- Floor of a battery cabinet, filling its footprint of 584 × 902.
- Origin: centre of the top face, 90 above ground; x right, y rearward, mm.
- Four posts are welded on at x ±225 to ±270, y −385 to −245 and 306 to 446; 985 kg complete, 2.4 kN each.
- Two channels are welded below at x ±220; their M12 feet at (±243, ±405) are turned with a key from above.
- M5 threads: (60±86, 300±22) round a cable entry of 150 × 50; (−119±88, −259±20); (−119±55, 356 and 428); (−119±63, −178).
- M6 bolts from below: (−119±17.5, 0 and 325).
- Holes: panel pegs 5, (±279, −186 and 274); door pin 8, (−276, −435); cable bush 22, (8, −401); tie saddles 4.8, (−20, −145±20) and (175.4±20, −240).
- M12 bracket bolts through both sides, 32 below the top, y −263, −181, 211, 293.
- Indoors, 95% humidity; 1,000 a year.

The base has to carry four posts, close the cabinet's foot and offer bolt points in its sides. I fold it from 3 mm S235 sheet, which welds readily to posts and channels, and powder coat it with the welded frame against damp.

Skirts 65 deep on all four sides stiffen the edges of the sheet. They end 25 above ground and leave 65 − 32 − 6.5 = 26.5 mm of steel under the 13 mm bracket holes. The corners keep a gap of 0.5, so the skirts fold without colliding.

The M5 holes are drawn 2 mm downward. That makes the thread 5 mm long instead of 3, and the top stays flat under the plates and brackets that are screwed to it. Holes of 13.5 over the feet let the key in and a raised M12 stud through. The peg holes are 5.5, so a side panel drops in with 0.5 of play.

The part in CadQuery (millimetres):

```python
"""Base."""

import cadquery as cq

WIDTH = 584
DEPTH = 902
SIDE = WIDTH / 2
WINDOW_R = 5
SEAM_GAP = 0.5  # between the flanges at a folded corner
M5, M6, M12 = 5, 6, 12
CLEAR = {M5: 5.5, M6: 6.6, M12: 13.5}  # ISO 273 medium
COLLAR_H = 2
BASE_Z, DECK, BASE_T = 25, 90, 3
ANCHOR_D, ANCHOR_Z = 13, 58
ANCHOR_MID, ANCHOR_STEPS = 15, (-278, -196, 196, 278)
FOOT_X = 243
FOOT_Y = 405
GLAND_WINDOW, GLAND_HOLES = (150, 50), (172, 44)
DECK_ENTRY = (60, 300)
DATA_ENTRY = (8, -401)
BUSH_D = 22
HINGE_X, HINGE_Y = -276, -435
PIN_D = 8
PANEL_X, PANEL_Y = 290, 44
PEG_Y = 230
PEG_IN = 11
PEG_D = 5
SADDLE_PITCH = 20
SADDLE_HOLE = 4.8
BREAKER_X = -119
BREAKER = (105, 74, 160)
BREAKER_Y = -373
BREAKER_BACK = BREAKER_Y + BREAKER[1]
BRACKET_D = 100
BRACKET_FEET = (176, 40)
BAR_PITCH = 35
DECK_SUPPORT_Y = (0, 325)
DECK_SUPPORT_FIX = BAR_PITCH / 2
GUARD_SCREW_X = 55
GUARD_SCREW_Y = 428
SHIELD_SCREW_Y = 356
BREAKER_GUARD_Y = BREAKER_BACK + BRACKET_D + 5
BREAKER_GUARD_FIX = (63, 16)
DIN_X = 163
CLAMP_W = 6.2
SIGNS = (-1, 1)


def grid(us, vs):
    return [(u, v) for v in vs for u in us]


def corners(size, middle=(0, 0)):
    return [(middle[0] + u * size[0] / 2, middle[1] + v * size[1] / 2) for u, v in grid(SIGNS, SIGNS)]


def spaced(pitch, count, middle=0):
    return [middle + (k - (count - 1) / 2) * pitch for k in range(count)]


def channel(w, run, h, t, r):
    """Bent sheet along y, open downwards, with its outer face at z = 0."""
    bottom = cq.Workplane("XY", origin=(0, 0, -h))
    outer = bottom.rect(w, run).extrude(h).edges("|Y and >Z").fillet(r + t)
    inner = bottom.rect(w - 2 * t, run).extrude(h - t).edges("|Y and >Z").fillet(r)
    return outer.cut(inner)


def folded(span, run, deep, short, t, r):
    """A channel whose flanges reach past its bends, up to short of the ends of the run."""
    relief = r + 1.5 * t
    flanges = (
        cq.Workplane("XY", origin=(0, 0, -deep))
        .rarray(span - t, 1, 2, 1)
        .rect(t, run - 2 * short)
        .extrude(deep - relief)
    )
    return channel(span, run - 2 * (r + t), deep, t, r).union(flanges)


def pan(length, width, deep, t, r):
    """A sheet whose outer face lies at z = 0, with flanges of that depth and relieved, closed corners."""
    sides = folded(length, width, deep, t + SEAM_GAP, t, r)
    ends = folded(width, length, deep, 0, t, r).rotate((0, 0, 0), (0, 0, 1), 90)
    return cq.Workplane("XY").add(sides.val()).union(ends)


BRACKET_SPOTS = corners(BRACKET_FEET, (BREAKER_X, BREAKER_BACK + BRACKET_FEET[1]))
GUARD_SPOTS, SHIELD_SPOTS = (grid(spaced(2 * GUARD_SCREW_X, 2, BREAKER_X), [y]) for y in (GUARD_SCREW_Y, SHIELD_SCREW_Y))
BREAKER_GUARD_SPOTS = grid(spaced(2 * BREAKER_GUARD_FIX[0], 2, BREAKER_X), [BREAKER_GUARD_Y + BREAKER_GUARD_FIX[1]])
DECK_SUPPORT_SPOTS = grid((BREAKER_X - DECK_SUPPORT_FIX, BREAKER_X + DECK_SUPPORT_FIX), DECK_SUPPORT_Y)
HOLDERS_X = 2 * CLAMP_W
# on the deck, beside the bars and behind the fuses
TAP_SADDLES = [
    cq.Location((-20, -145, 0)),
    cq.Location((DIN_X + HOLDERS_X, -240, 0), (0, 0, 1), -90),
]
SADDLE_SPOTS = [
    (place * cq.Location((0, s * SADDLE_PITCH, 0))).toTuple()[0][:2] for place, s in grid(TAP_SADDLES, SIGNS)
]

part = pan(WIDTH, DEPTH, DECK - BASE_Z, BASE_T, BASE_T)
anchors = (
    cq.Workplane("YZ")
    .pushPoints([(ANCHOR_MID + y, ANCHOR_Z - DECK) for y in ANCHOR_STEPS])
    .circle(ANCHOR_D / 2)
    .extrude(SIDE, both=True)
)
part = part.cut(anchors)

# Key holes over the feet, seats of the side panels' pegs and the cable entries
part = part.pushPoints(corners((2 * FOOT_X, 2 * FOOT_Y))).hole(CLEAR[M12])
part = part.pushPoints(corners((2 * (PANEL_X - PEG_IN), 2 * PEG_Y), (0, PANEL_Y))).hole(CLEAR[PEG_D])
window = (
    cq.Workplane("XY")
    .center(*DECK_ENTRY)
    .rect(*GLAND_WINDOW)
    .extrude(-BASE_T)
    .edges("|Z")
    .fillet(WINDOW_R)
)
part = part.cut(window)
part = part.pushPoints([DATA_ENTRY]).hole(BUSH_D)

# Seats of the door's pin and of the saddles
part = part.pushPoints([(HINGE_X, HINGE_Y)]).hole(PIN_D)
part = part.pushPoints(SADDLE_SPOTS).hole(SADDLE_HOLE)

# Screws of gland plate, breaker bracket, guards and bar supports
COLLAR_SPOTS = corners(GLAND_HOLES, DECK_ENTRY) + BRACKET_SPOTS + GUARD_SPOTS + BREAKER_GUARD_SPOTS + SHIELD_SPOTS
collars = (
    cq.Workplane("XY", origin=(0, 0, -BASE_T))
    .pushPoints(COLLAR_SPOTS)
    .circle((M5 + BASE_T) / 2)
    .extrude(-COLLAR_H)
)
part = part.union(collars).pushPoints(COLLAR_SPOTS).hole(M5)
part = part.pushPoints(DECK_SUPPORT_SPOTS).hole(CLEAR[M6])

result = part
```
